This terminal joins a control wire to one end of a contactor's coil. Datum, mm: screw axis and the front of the clamping face; a up, b left seen from the front, d back.

- Clamp wires under an M3 screw with a saddle 7.4 wide (b) by 6.8, tightened to 0.8 N m; the bay is 7.7 wide.
- A plastic tower supports it at d 1.5, with a 4.65 hole on the axis through its front wall, 1.5 thick; behind that it is hollow.
- It is held in a slot 1.8 (b) by 1.6 (a), centred b −1.5, a 5.75, through a wall from d 19 to 20.2.
- A housing slot 3.2 wide, centred b −1.5, runs back from the clamp and can take torque.
- The coil's fine lead is wrapped and soldered near b 6 to 9.4, a 5 to 6.5, d 16 to 18.
- A suppressor's sprung blade bears at a 6.5, b −3 to −1.
- 230 V, 20 mA; 1,000,000 a year.

With 20 mA to carry, the screw decides the section, not the current. Tightening to 0.8 N m pulls with about 0.8 / (0.2 x 0.003) = 1,330 N. Strip 1.5 mm thick holds only three turns of M3, so I draw a collar 0.8 mm high behind the plate and get 2.3 mm of thread. The collar also drops into the tower's hole.

Brass C260 draws, taps and bends well, and one progressive die does all three. Tin plating afterwards makes it easy to solder.

The plate is 7 mm wide. A leg 3 mm wide bends back from it at an inside radius of 1.2 mm and runs in the housing's slot, which keys the terminal against the screwdriver. The leg ends in a spike 1.6 mm wide. Barbs make it 2.1 mm, so they bite in the 1.8 mm slot. A side arm carries a pin 1.3 mm wide and 3.5 mm long for the lead.

CAD program (FreeCAD, mm):

```python
"""Coil terminal lower, made as the upper one's mirror image.

The origin is the brief's datum; x runs down (against a), y is b and z is d.
"""

import math

import FreeCAD as App
import Part
from FreeCAD import Vector

PITCH = 8.7
COIL_Y = -2 * PITCH
COIL_SCREW_Z = 17.6
SHELF_X = 12.5
BASE_X = 31.2
STRIP_T = 1.5
BEND_R = 1.2
PLATE_W = 7
PLATE_OUT = 3.4
TOOTH = 0.25
THREAD, COLLAR_D, COLLAR_H = 3, 4.5, 0.8  # M3 screw clamps to IEC 60999; the thread is formed in a drawn collar
PLATE_X = SHELF_X - STRIP_T
LEG_Z, LEG_W, LEG_OFF, SPIKE_W, TAG_X, TAG_Y, PIN_W, PIN_L = 11.1, 3, -1.5, 1.6, (27.3, 29.7), -8, 1.3, 3.5


def about(middle, size):
    return middle - size / 2, middle + size / 2


def profile(*corners):
    """A face through corners (u, v), rounded where one is given as (u, v, radius)."""
    points = [Vector(c[0], c[1], 0) for c in corners]
    ends, arcs = [], []
    for i, corner in enumerate(corners):
        point = points[i]
        if len(corner) == 2:
            ends.append((point, point))
            arcs.append(None)
            continue
        radius = corner[2]
        back = (points[i - 1] - point).normalize()
        ahead = (points[(i + 1) % len(points)] - point).normalize()
        half = back.getAngle(ahead) / 2
        start = point + back * (radius / math.tan(half))
        end = point + ahead * (radius / math.tan(half))
        middle = point + (back + ahead).normalize() * (radius / math.sin(half) - radius)
        ends.append((start, end))
        arcs.append(Part.Arc(start, middle, end).toShape())
    edges = []
    for i, arc in enumerate(arcs):
        if arc:
            edges.append(arc)
        edges.append(Part.LineSegment(ends[i][1], ends[(i + 1) % len(ends)][0]).toShape())
    return Part.Face(Part.Wire(edges))


def tapped_collar(plate):
    """The drawn M3 collar behind a terminal plate."""
    collar = Part.makeCylinder(COLLAR_D / 2, STRIP_T + COLLAR_H)
    hole = Part.makeCylinder(THREAD / 2, STRIP_T + COLLAR_H + 2, Vector(0, 0, -1))
    return plate.fuse(collar).cut(hole)


def bend_section():
    """A quarter ring about the origin, from -v round to +u."""
    outer = Part.makeCircle(BEND_OUT, Vector(0, 0, 0), Vector(0, 0, 1), 270, 360)
    inner = Part.makeCircle(BEND_R, Vector(0, 0, 0), Vector(0, 0, 1), 270, 360)
    return Part.Face(Part.Wire([
        outer,
        Part.LineSegment(Vector(BEND_OUT, 0, 0), Vector(BEND_R, 0, 0)).toShape(),
        inner,
        Part.LineSegment(Vector(0, -BEND_R, 0), Vector(0, -BEND_OUT, 0)).toShape(),
    ]))


BEND_OUT = BEND_R + STRIP_T
COIL_BEND = COIL_SCREW_Z - LEG_Z - BEND_OUT


def coil_plate():
    """Terminal plate of the coil about its screw, as far as the bend."""
    half, (a, b), edge = PLATE_W / 2, about(LEG_OFF, LEG_W), COIL_BEND - 0.4
    return ((-PLATE_OUT, half, 0.5), (-PLATE_OUT, -half, 0.5), (edge, -half, 0.3), (edge, a), (COIL_BEND, a),
            (COIL_BEND, b), (edge, b), (edge, half, 0.5))


def coil_leg():
    """The leg from the end of the bend, with a pin that the lead is wrapped on and a barbed spike for the slot in the wall."""
    (a, b), (c, d), tip = about(LEG_OFF, LEG_W), about(LEG_OFF, SPIKE_W), TAG_Y - COIL_Y
    end, heel, near, far = (x - PLATE_X - BEND_OUT for x in (BASE_X, BASE_X - 0.7, *TAG_X))
    return ((0, a), (far, a), (far, c), (heel, c), (heel, c - TOOTH), (end, c), (end, d), (heel, d + TOOTH), (heel, d), (far, d),
            (far, tip - PIN_L - 1), (near + PIN_W, tip - PIN_L), (near + PIN_W, tip, 0.5), (near, tip, 0.5), (near, b, 0.4), (0, b))


def make_coil_terminal_upper():
    plate = tapped_collar(profile(*coil_plate()).extrude(Vector(0, 0, STRIP_T)))

    bend = bend_section().extrude(Vector(0, 0, LEG_W))
    bend.Placement = App.Placement(Vector(COIL_BEND, LEG_OFF + LEG_W / 2, BEND_OUT),
                                   App.Rotation(Vector(1, 0, 0), Vector(0, 0, 1), Vector(0, -1, 0)))

    leg = profile(*coil_leg()).extrude(Vector(0, 0, STRIP_T))
    leg.Placement = App.Placement(Vector(COIL_BEND + BEND_OUT, 0, BEND_OUT),
                                  App.Rotation(Vector(0, 0, 1), Vector(0, 1, 0), Vector(-1, 0, 0)))

    return plate.multiFuse([bend, leg]).removeSplitter()


result = make_coil_terminal_upper().mirror(Vector(0, 0, 0), Vector(1, 0, 0))
Part.show(result)
```
